Hot gas reaches a condenser's upright header from below, in a pipe that runs parallel to it. We need the piece that turns the gas through 90° and leads it into the header, tight at 25 bar.

Take the header's axis and the height of its inlet hole as datum. The header is an aluminium tube, 20 in outside diameter, with a 5.1 mm hole facing the rear. The pipe's end piece is an aluminium tube of 8 outside and 5.1 inside. Its axis is 19 behind the header's, and its upper end stops 3 below the inlet's height.

Behind the header, 32 from its axis, a foam lining begins, and air has to pass in between. The condenser stands outdoors, from -40 to +55 °C, and travels by lorry. One per unit makes 3,000 a year.

A bent tube would not fit: there is only 9 from the header's surface to the pipe's axis, and a tube that fills the 5.1 mm hole needs a bend radius of about 10. Two drilled holes that meet in a solid block make it instead. The block is milled from aluminium 3003, like the parts it joins, so all can be brazed together.

It is 11 wide and 16 high, and its front is a saddle of 20.1 diameter that sits on the header with 0.05 for the filler. The saddle also keeps the block square to the header before brazing.

A 5.1 mm hole runs back from the saddle. From below, an 8.1 mm socket, 5 deep, takes the end piece and stops it at the right height; the drill's point opens into the first hole. Beside the socket 1.45 of wall remains, with a stress of 2.5 x 8.1 / (2 x 1.45) = 7 MPa at 25 bar. Brazed 3003 yields at about 40 MPa.

The block ends 25 behind the header's axis, which leaves 7 for the air.

The model, in build123d:

```python
"""Inlet block."""

from build123d import *

HEADER_D = 20
PORT_D = 8
BLOCK_Y = 25
BLOCK_L = 16
BLOCK_SOCKET = 5
PORT_Y = 19
PLAY = 0.1  # in every brazed socket
SMALL = (5, 0.4, 10)
LEFT = (-1, 0, 0)
FRONT = (0, -1, 0)
BACK = (0, 1, 0)
DOWN = (0, 0, -1)
ON_FLOOR = (Align.CENTER, Align.CENTER, Align.MIN)


def seat(x, y, z, facing):
    """The place on a face where a drill enters; z points out of the block."""
    return Plane((x, y, z), x_dir=BACK if facing[0] else LEFT, z_dir=facing).location


def pierce(seats, d, depth=8):
    with Locations(*seats):
        Cylinder(d / 2, depth, mode=Mode.SUBTRACT)


def drill(at, d, depth):
    """A blind hole that ends in the drill's point."""
    pierce([at], d, 2 * depth)
    with Locations(at * Pos(0, 0, -depth) * Rot(180, 0, 0)):
        Cone(d / 2, 0, 0.3 * d, align=ON_FLOOR, mode=Mode.SUBTRACT)


def make_saddle():  # it sits on a header
    with BuildPart() as block:
        with BuildSketch():
            Rectangle(11, BLOCK_Y, align=(Align.CENTER, Align.MIN))
            Circle((HEADER_D + PLAY) / 2, mode=Mode.SUBTRACT)
            fillet(vertices(), 0.4)
        extrude(amount=BLOCK_L / 2, both=True)
    return block.part


with BuildPart() as block:
    add(make_saddle())
    drill(seat(0, HEADER_D / 2, 0, FRONT), SMALL[0] + PLAY, PORT_Y + 1 - HEADER_D / 2)
    drill(seat(0, PORT_Y, -BLOCK_L / 2, DOWN), PORT_D + PLAY, BLOCK_SOCKET)

result = block.part
```
